Background: each boom of an unmanned aircraft hangs from the wing at two points 180 mm apart. This part is the link at one point. We need 240 a year.

Requirements, measured from the boom's flat top at its centreline:
- Boom: tube 80 wide, 45 high, outside corners of radius 8, wall 1.5. Its inside can be reached from below during assembly.
- Wing: a bar 20 long and 84 across the boom, underside 14 above the boom's top. An M6 bolt comes down through its middle and reaches 11 below the bar.
- The part passes a window in the wing's skin, 76 across and 26 along the boom, 4 above the boom's top at the rear point and higher at the front one, where the skin curves up.
- More than 21.5 below the top, the boom's sides are covered by a panel.
- Load: 810 N up or down, and 68 N m of roll about the boom.
- Vibration from rotors and engine; rain.

Bolting straight into a 1.5 mm roof would pull it out of shape. A saddle takes the load to the boom's side walls, which carry it in shear. It is milled from 6061-T6 bar, 24 mm long, so it goes through the window with 1 mm at each end.

The cheeks are 2.95 mm thick and end 20.5 mm below the top, 1 mm clear of the panel. Two M4 screws a side, 12 mm apart and 14.5 mm below the top, run into self-clinching nuts inside the boom's walls. They share 810 N at about 200 N each; roll adds up to 68 N m/0.08 m/2 = 425 N. A 0.05 mm glue gap all round stops them from working loose.

Above the boom the body is solid for 14 mm, so the M6 bolt engages its full 11 mm of reach.

Roll sets the width of the seat. At 48 mm wide, 68 N m acts over a 24 mm half-width and pulls the bolt by 2.8 kN if one fitting takes it all. The shoulders slope inward from the cheeks to that seat, which gets the part through the 76 mm window.

The model, in FreeCAD:

```python
"""Wing fitting. A saddle, bonded over the boom and screwed to both side walls, which take its load in shear; its broad seat takes the roll.

x runs across the boom, y along it and z up; z = 0 is the boom's axis, 22.5 below its flat top.
"""

import math
import FreeCAD as App
import Part
from FreeCAD import Vector

BOND = 0.05  # glue line
CLEAR = {2: 2.4, 2.2: 2.6, 2.9: 3.4, 3: 3.4, 4: 4.5, 6: 6.6}  # clearance holes by screw
WING_Z = 388  # flat underside
POINT_H = (10, 24)
BOOM_Z = 361.5
BOOM_W = 80
BOOM_H = 45
BOOM_R = 8
BOOM_TOP = BOOM_H / 2
FITTING_W = 24
FITTING_T = 3
FITTING_SEAT = 48
FITTING_Z, FITTING_PITCH, FITTING_SCREW_Z = (2, WING_Z + POINT_H[0] - BOOM_Z), 12, 8
X = Vector(1, 0, 0)
Z = Vector(0, 0, 1)


def both(half):
    return -half, half


def rods(d, starts, way, length):
    return [Part.makeCylinder(d / 2, length, Vector(*start), way) for start in starts]


def outline(corners, y):
    """A face across the aircraft at y, through corners (x, z) or (x, z, radius)."""
    points, runs = [Vector(c[0], y, c[1]) for c in corners], []
    for k, (corner, p) in enumerate(zip(corners, points)):
        if len(corner) < 3:
            runs.append([p])
            continue
        a, b = (points[k - 1] - p).normalize(), (points[(k + 1) % len(points)] - p).normalize()
        half, r = a.getAngle(b) / 2, corner[2]
        runs.append([p + a * (r / math.tan(half)), p + (a + b).normalize() * (r / math.sin(half) - r), p + b * (r / math.tan(half))])
    edges = []
    for run, following in zip(runs, runs[1:] + runs[:1]):
        if len(run) > 1:
            edges.append(Part.Arc(*run).toShape())
        edges.append(Part.LineSegment(run[-1], following[0]).toShape())
    return Part.Face(Part.Wire(edges))


def fitting_outline():
    side, (low, top) = BOOM_W / 2, FITTING_Z
    half = [(side + BOND, BOOM_TOP + BOND, BOOM_R + BOND), (side + BOND, low), (side + FITTING_T, low), (side + FITTING_T, BOOM_TOP - 0.5, 6), (FITTING_SEAT / 2, top)]
    return outline(half + [(-x, *rest) for x, *rest in half[::-1]], -FITTING_W / 2)


part = fitting_outline().extrude(Vector(0, FITTING_W, 0))
bores = rods(6, [(0, 0, 0)], Z, FITTING_Z[1])
bores += rods(CLEAR[4], [(-BOOM_W, y, FITTING_SCREW_Z) for y in both(FITTING_PITCH / 2)], X, 2 * BOOM_W)

result = part.cut(bores)
Part.show(result)
```
